A torch stand plugs into the arm of a tilting welding positioner. This part receives the stand's post.
- Post: round, 31.5 mm, steel. The operator sets its height and direction, then fixes it with a hex key.
- Stand and torch weigh 1 kg, with the centre of mass 150 mm above the post's foot. The arm tilts by 90 degrees, so the post may lie level.
- It stands on the arm's steel top, 50 mm wide, with edges rounded to 6 mm radius. The post's axis is on the middle line, 30 mm from the arm's free end.
- Work turns 73 mm above the arm's top; stay below 65 mm.
- Spatter and heat from welding.
- Needed: 1,500 a year.

A piece of steel tube already has the right form, so it is sawn to length and welded to the arm. S235 welds easily and spatter doesn't harm it.

The tube is 40 mm outside with a 4 mm wall. Its 32 mm bore lets the 31.5 mm post slide and turn. On the 50 mm arm it ends about where the edges round off, so the weld still reaches all round it.

Two M8 clamp screws sit on one side, 15 and 35 mm up. A single screw would let the post rock. With the post level, 1 kg acts 100 mm beyond the socket's rim, 0.98 N m, which the screw near the foot, 35 mm from that rim, takes as 28 N. That is with the post's foot on the arm. Raised by 10 mm, it puts 31 N on that screw. Any higher, it leaves the lower screw and can rock, so the operator must not raise it further. That leaves only 10 mm for setting the height, which is too little: here the part as drawn misses the brief. The tube must become 60 mm high, still below 65 mm, with its screws at 30 and 50 mm. Both then hold the post until it is raised by 25 mm. There 1 kg acts 115 mm beyond the rim, 1.13 N m, and puts 38 N on the lower screw, 30 mm from the rim. The hex key loads the threads far more: at 4 N m a screw presses with about 4 / (0.2 × 0.008) = 2,500 N. The 4 mm wall gives each thread about three turns, some 80 mm² in shear. That makes 31 MPa, and S235 yields in shear at about 135 MPa, so the threads hold.

At 50 mm high, the socket stays well below the turning work. The threads are cut after welding, so heat can't spoil them.

The part in FreeCAD (millimetres):

```python
"""Torch socket."""

import FreeCAD as App
import Part
from FreeCAD import Vector

SOCKET_D = 40
SOCKET_WALL = 4
SOCKET_H = 50
SOCKET_SCREWS = (15, 35)

socket = Part.makeCylinder(SOCKET_D / 2, SOCKET_H)
bore = Part.makeCylinder(SOCKET_D / 2 - SOCKET_WALL, SOCKET_H + 2, Vector(0, 0, -1))
socket = socket.cut(bore)
for z in SOCKET_SCREWS:
    screw = Part.makeCylinder(8 / 2, SOCKET_D, Vector(0, 0, z), Vector(0, -1, 0))
    socket = socket.cut(screw)

result = socket
Part.show(result)
```
